- Joins the open left edge of a console skin to the divider wall beside it.
- In mm: x right from the divider's face, y back from the console front, z up from the bench.
- Skin, 1.2 thick, outside profile: vertical at y 0 up to z 376; a 49° slope to y 169, z 570; then level to the rear panel at y 399. Outside corner radii 50 and 15. The rear edge is bent down in a 20 mm lip; the bend starts at y 396.6.
- M4 threads in the divider at (y, z) = (17, 100), (17, 340) and (280, 554), reached through the console's open back.
- Three grommets, 31 across, stand 2.4 proud of the divider at y 120, 190 and 320, z 70; hose and leads run through them into the console.
- The touch screen's body starts at x 9, behind the slope.
- Earth point for the console: y 17, z 70.
- A hand pushes on the console with up to 30 N.
- 200 per year.

The divider already closes this side, so a full wall would only double it and need three more openings for the grommets. A strip along the skin is enough to carry three screws.

It is cut by laser from 1.2 mm DC01, left flat, welded inside the skin and powder coated with the console. Its outer edge follows the skin's inner face, so it also holds the skin to its profile.

The strip is 26.8 mm wide. At the front it reaches back to y 28, which leaves 7 mm of metal beyond the 7.6 mm head of an M4 screw at y 17. Sheet and screw head together stand 1.2 + 2.2 = 3.4 mm off the divider, clear of the screen's body at 9 mm.

The screw holes are 4.5 mm, for a little adjustment as the console meets the hood. A 4 mm hole takes the earth stud, which is pressed in before coating. Its thread and a 12 mm circle of sheet around it are masked, as powder would insulate the earth lead from the console. The lower end stops at z 45.

CAD program (OpenSCAD, mm):

```openscad
// Console rib. The divider's face is at x = 189 here; y and z are as in the brief.

$fn = 96;

T = 1.2;  // sheet, and the inside radius of the skin's rear bend
SPLIT = 189;
SILL = 15;
TOP = 570;
REAR = 399;
KNEE = 376;
KNEE_R = 50;
BROW_R = 15;
SLOPE = 49;
RIB_SCREWS = [[17, 100], [17, 340], [280, TOP - 16]];  // y, z
EARTH = [17, 70];
eps = 0.01;

module holes(places, d) {
    for (p = places)
        translate(p) circle(d = d);
}

// The side view of the console, so far inside its skin.
module profile(inset, rear = REAR - 2 * T) {
    knee = KNEE - inset * tan(45 - SLOPE / 2);
    brow = inset + (TOP - inset - knee) / tan(SLOPE);
    knee_r = max(KNEE_R - inset, T);
    brow_r = max(BROW_R - inset, T);
    hull() {
        polygon([[inset, SILL], [rear, SILL], [rear, TOP - inset]]);
        translate([inset + knee_r, knee - knee_r * tan(45 - SLOPE / 2)])
            circle(knee_r, $fn = 360);
        translate([brow + brow_r * tan(SLOPE / 2), TOP - inset - brow_r])
            circle(brow_r, $fn = 360);
    }
}

module rib() {
    translate([SPLIT, 0, 0])
        rotate([90, 0, 90])
            linear_extrude(T)
                difference() {
                    profile(T);
                    profile(28, REAR);
                    translate([0, SILL - eps]) square([REAR, 45 - SILL + eps]);
                    holes(RIB_SCREWS, 4.5);
                    holes([EARTH], 4);
                }
}

rib();
```
